- Purpose: joins a horizontal head plate to the carriage of an upright linear guide, in a device that presses pipette knobs.
- Datum: the carriage's face and its centre.
- Carriage: 40 mm along its travel and 20 mm wide, with four M3 threads 3.5 mm deep, spaced 16 mm along and 15 mm across.
- Head plate: its underside is 20 mm above the centre. Its holes for this part are 3.5 mm in front of the carriage's face: two of 3.4 mm at ±3.5 mm across, and two of 3.03 mm at ±9 that must locate it.
- The knob pushes up with 50 N, 68 mm in front of the carriage. A lead screw holds it down 6 mm in front and 30 mm to one side, so 3.1 Nm lengthwise and 1.5 Nm sideways pass through this part.
- The plate must come off for service and return to the same place.
- Needed: 12 a year.

This is a small block, 24 x 32 x 7 mm, milled from 6061-T6.

Its thickness follows from the holes on both sides. The plate's holes lie 3.5 mm from the carriage, so 7 mm puts them in the middle of the edge, with 2 mm of metal each side of a 3 mm dowel. An M3 x 10 screw through 7 mm also leaves 3 mm in the carriage's 3.5 mm threads, without touching bottom.

The 3.1 Nm tries to lift the plate about the block's rear edge, 3.5 mm from the screws. That is 3.1 / 0.0035 = 890 N, or about 445 N on each M3. The sideways 1.5 Nm adds about 75 N to one of them. The threads are therefore 7 mm deep.

The dowels are pressed into 2.97 mm holes here and slip into the plate, so the plate lifts off and comes back in line. These holes end above the upper carriage screws. Threads and dowel holes are made in one jig.

CAD program (CadQuery, mm):

```python
"""Head slide. Stands on the plunger carriage and carries the head plate.

The carriage's face is at x = 18 and its centre at y = 0, z = 88; x points forward and z up.
"""

import cadquery as cq

CLEAR = {2: 2.4, 2.5: 2.9, 3: 3.4, 4: 4.5, 5: 5.5, 6: 6.6}  # clearance holes by thread
PITCH = {2: 0.4, 2.5: 0.45, 3: 0.5, 4: 0.7, 5: 0.8, 6: 1, 12: 1.75}
DOWEL_PRESS = 0.03  # holes for m6 dowels are reamed so much under size
BACK_T = 8
CARRIAGE = (40, 20, 10)
CARRIAGE_HOLES = (16, 15)
PLUNGER_CARRIAGE_Z = 88
HEAD_Z = 108
HEAD_SLIDE_T = 7
HEAD_SLIDE_X = BACK_T + CARRIAGE[2]


def both(size):
    return (-size / 2, size / 2)


def tapped(body, points, d, depth):
    """Blind threads, drilled three pitches deeper."""
    return body.pushPoints(points).cboreHole(d - PITCH[d], d, depth, depth + 3 * PITCH[d])


M3_DEPTH = 7
PIN, PIN_DEPTH = 3, 6  # the dowels that locate the head plate, and how deep they sit here
HEAD_SCREWS, HEAD_DOWELS = ([(HEAD_SLIDE_X + HEAD_SLIDE_T / 2, y) for y in both(pitch)] for pitch in (7, 18))

bottom = PLUNGER_CARRIAGE_Z - CARRIAGE_HOLES[0] / 2 - 4

slide = (
    cq.Workplane("XY", origin=(HEAD_SLIDE_X, 0, bottom))
    .box(HEAD_SLIDE_T, CARRIAGE[1] + 4, HEAD_Z - bottom, centered=(False, True, False))
    .faces(">X")
    .workplane(origin=(0, 0, PLUNGER_CARRIAGE_Z))
    .rarray(CARRIAGE_HOLES[1], CARRIAGE_HOLES[0], 2, 2)
    .hole(CLEAR[3])
)
slide = tapped(slide.faces(">Z").workplane(origin=(0, 0, HEAD_Z)), HEAD_SCREWS, 3, M3_DEPTH)
slide = (
    slide.faces(">Z")
    .workplane(origin=(0, 0, HEAD_Z))
    .pushPoints(HEAD_DOWELS)
    .hole(PIN - DOWEL_PRESS, PIN_DEPTH)
)

result = slide
```
